- Seals a 26 mm round suction port in an upright wall of a floor robot. One is needed on each side of the wall: one faces the fan, the other the removable dust bin.
- Datum: the port's axis.
- Fan side: a flat seat, 26.4 to 39 mm in diameter; the gap to the wall varies from 2.4 to 2.8 mm because the wall leans.
- Bin side: a flat wall with a 26 mm hole, gap 2.8 mm. The bin slides down past the seal each time it is emptied.
- Pressure difference about 1,000 Pa. The fan hangs on soft mounts, so the seal should push with no more than about 15 N.
- Dry, dusty air.
- 120,000 a year.

The gaps differ and one is wedge-shaped, so the seal has to be soft and thick compared with the error. I cut a flat ring from 4 mm foam on a steel-rule die. In a gap of 2.4 to 2.8 mm it is squeezed by 30 to 40%, so it touches all round on both sides of the wall, and one shape serves both places.

The hole is 27 mm, which keeps the foam's edge 0.5 mm back from the port and out of the air stream. The outside is 38 mm, 0.5 mm inside the edge of the fan's seat. That leaves a band 5.5 mm wide with an area of 561 mm². Foam that pushes back with 20 kPa gives 561 x 0.02 = 11 N, which the soft mounts can take. A much stiffer grade would pass the 15 N limit and drag on the bin.

The model, in build123d:

```python
"""Port gasket."""

from functools import cache
from build123d import *

COVE = 0.8
MOUTH_W = 72
BIN_FRONT = -30.6
CHUTE_Y = -11
FILTER_W = 104.6
FILTER_H = 47.6
BAY = (56.4, -32, 56.2)
PORT_D = 26
GASKET_T = 4
WICK_D = 10
PAD_T = 4
EDGING = 2.6
PAD_HALF = [(69, 75, 2), (70.3, 51.7, 6), (111.5, 52.5, 7), (116, 70, 60), (118.8, 91, 30), (115.4, 102.5, 14),
            (93, 122, 120), (68, 137.6, 120), (29, 153.8, 25), (11, 147.2, 30)]


def outline(*points):
    """A closed outline through (x, y) or (x, y, corner radius)."""
    with BuildSketch() as sketch:
        Polygon(*[p[:2] for p in points], align=None)
        for x, y, radius in (p for p in points if len(p) > 2):
            fillet(sketch.vertices().sort_by_distance((x, y, 0))[0], radius)
    return sketch.sketch


def rect(x0, x1, y0, y1, radius=0):
    with BuildSketch() as sketch:
        with Locations(((x0 + x1) / 2, (y0 + y1) / 2)):
            RectangleRounded(x1 - x0, y1 - y0, radius) if radius else Rectangle(x1 - x0, y1 - y0)
    return sketch.sketch


def plate(length, width, radius=0):
    return rect(-length / 2, length / 2, -width / 2, width / 2, radius)


def discs(diameter, *centres):
    with BuildSketch() as sketch:
        with Locations(*(centres or [(0, 0)])):
            Circle(diameter / 2)
    return sketch.sketch


def grown(shape, amount):
    with BuildSketch() as sketch:
        add(shape)
        offset(amount=amount, kind=Kind.INTERSECTION)
    return sketch.sketch


def ring_plan(outer, inner):
    return discs(outer) - discs(inner)


def port_gasket_plan():
    return ring_plan(PORT_D + 12, PORT_D + 1)


def mouth_gasket_plan():
    return rect(-41.5, 41.5, BAY[1] + COVE, CHUTE_Y + 5, 3) - rect(-MOUTH_W / 2 - 0.3, MOUTH_W / 2 + 0.3, BIN_FRONT + 2.2, CHUTE_Y + 0.2, 1)


def cut_from_sheet(plan, thickness):
    with BuildPart() as part:
        extrude(plan, thickness, dir=(0, 0, 1))
    return part.part


SHEETS = {
    "Port gasket": (port_gasket_plan, GASKET_T),
    "Mouth gasket": (mouth_gasket_plan, 2),
    "Battery cushion": (lambda: plate(56, 12, 1), 2),
    "Filter sponge": (lambda: plate(FILTER_W - 3.4, FILTER_H - 3.4, 1), 3),
    "Filter gasket": (lambda: plate(FILTER_W - 2.6, FILTER_H - 0.8, 1) - plate(FILTER_W - 10.6, FILTER_H - 8.8, 1), GASKET_T),
    "Felt washer": (lambda: ring_plan(15, 7), 1.5),
    "Wick": (lambda: discs(WICK_D), 4),
    "Mop pad": (lambda: grown(pad_plan(), -EDGING), PAD_T),
}


@cache
def pad_plan():
    return outline(*PAD_HALF, *[(-x, y, r) for x, y, r in PAD_HALF[::-1]])


name = "Port gasket"

plan, thickness = SHEETS[name]

result = cut_from_sheet(plan(), thickness)
```
